- Closes the curved front of the fixed cover over a pod stage's drives, where operators see it and may touch it.
- The cover is 2 mm sheet of aluminium 5052, bent down at both sides and painted once this part is on it.
- Heights count down from the cover's top face. The side cheeks end at 55 mm, and the nose must end level with them.
- The top sheet's front edge is an arc of 236 mm radius, bulging forward. The nose's outside must continue it downward without a step.
- The cheeks' inner faces are 253 mm apart. The bends between cheeks and top have 2 mm inside radius.
- In service the tool's outer shell bears a leaning hand; until then the nose sees only handling.
- Clean room, wiped with alcohol.
- Quantity: 150 a year.

Bending top, cheeks and a curved front from one blank would need a press tool, which 150 a year does not repay. So the front is a separate strip, laser cut flat and rolled to 236 mm outside radius.

It is the cover's own alloy, 5052, and 2 mm thick like the cover, so the two weld well and take the same paint. Tacks on the inside keep the visible face clean.

The strip is 53 mm high: it stands under the 2 mm top sheet and ends level with the cheeks at 55 mm. Its outside lies flush with the sheet's front edge. It spans 64.8 degrees, which puts its outer corners 253 mm apart, against the cheeks' inner faces.

The two upper corners are rounded to 2.5 mm. Square ones would foul the 2 mm radius inside the cover's bends and hold the strip off the top sheet.

CAD program (FreeCAD, mm):

```python
"""Cover nose. The origin is the middle of its lower outside edge, 55 mm under the cover's top face; z points up, and the arc bulges toward -y."""

import FreeCAD as App
import Part
from FreeCAD import Vector
from math import acos, degrees, sqrt

SHEET = 2
RIM_CORNER_R = 2.5
COVER_HALF = 128.5
COVER_R = 236
NOSE_H = 55


def rim_end(radius, half):
    """How far a rolled rim's end lies from its centre, along y; it ends between two skirts of that half width."""
    return sqrt(radius ** 2 - (half - SHEET) ** 2)


def rim_angle(radius, half):
    """The angle of a rolled rim between two skirts of that half width."""
    return 2 * degrees(acos(rim_end(radius, half) / radius))


radius = COVER_R
angle = rim_angle(COVER_R, COVER_HALF)
height = NOSE_H - SHEET

profile = Part.Face(Part.makePolygon([
    Vector(radius - SHEET, 0, 0),
    Vector(radius - SHEET, 0, height),
    Vector(radius, 0, height),
    Vector(radius, 0, 0),
    Vector(radius - SHEET, 0, 0),
]))
profile.rotate(Vector(0, 0, 0), Vector(0, 0, 1), -90 - angle / 2)
nose = profile.revolve(Vector(0, 0, 0), Vector(0, 0, 1), angle)

corners = [e for e in nose.Edges
           if isinstance(e.Curve, Part.Line) and abs(e.CenterOfMass.z - height) < 0.01]
nose = nose.makeFillet(RIM_CORNER_R, corners)

result = nose.translated(Vector(0, radius, 0))
Part.show(result)
```
